- Sits between a steel contact spring and the cast-epoxy insulating rod that it pushes, in the drive of a 12 kV vacuum breaker. It protects the resin from the spring's end.
- Spring: 7.5 mm wire, 45 mm outside and 30 mm inside. With 4 mm between it and the resin, it pushes with 2,070 N when the breaker is open and 3,080 N when closed, for 10,000 cycles.
- Resin: a flat face square to the axis, in a recess 52 mm across with a 2 mm corner radius.
- A fixed 12 mm steel stem comes out of the resin on the same axis.
- Each millimetre put between spring and resin shortens the spring and adds 188 N. Use 5 mm at most.
- Dry air in a sealed outdoor tank, -40 to +40 °C.
- 2,400 a year.

The resin is the weak partner here. Bare, the spring would be 4 mm longer and push with 3,080 - 4 × 188 = 2,330 N when closed, 750 N less than with the steel under it. It would press on a ring of 30 to 45 mm at best: 2,330 N / 884 mm² = 2.6 MPa, and more under the wire's cut end.

A flat steel ring 4 mm thick takes that end. If the load spreads at 45° through the steel, its inner edge moves from 30 to 22 mm, and the pressure is 3,080 / 1,210 = 2.5 MPa. That is hardly less than bare, but at the full force and without the peak under the cut end. It still keeps within the 5 mm allowed.

The outside is 45 mm, like the spring. That supports the whole coil and stays clear of the recess's corner radius, which begins at 48 mm. The 12.5 mm bore slips over the stem with 0.25 mm all round.

Mild steel is strong enough for a plate that lies flat on its support. The outline is cut by laser without a tool of its own, then tumbled, so that no burr digs into the resin, and zinc-plated.

The model, in FreeCAD:

```python
"""Spring washer. Spreads the contact spring's force on the insulating rod."""

import FreeCAD as App
import Part
from FreeCAD import Vector

SPRING_WASHER_T = 4
SPRING_STEM_D = 12
CONTACT_SPRING = dict(outer=45)

bore = SPRING_STEM_D + 0.5
outside = CONTACT_SPRING["outer"]
length = SPRING_WASHER_T

washer = Part.makeCylinder(outside / 2, length)
result = washer.cut(Part.makeCylinder(bore / 2, length + 2, Vector(0, 0, -1)))
Part.show(result)
```
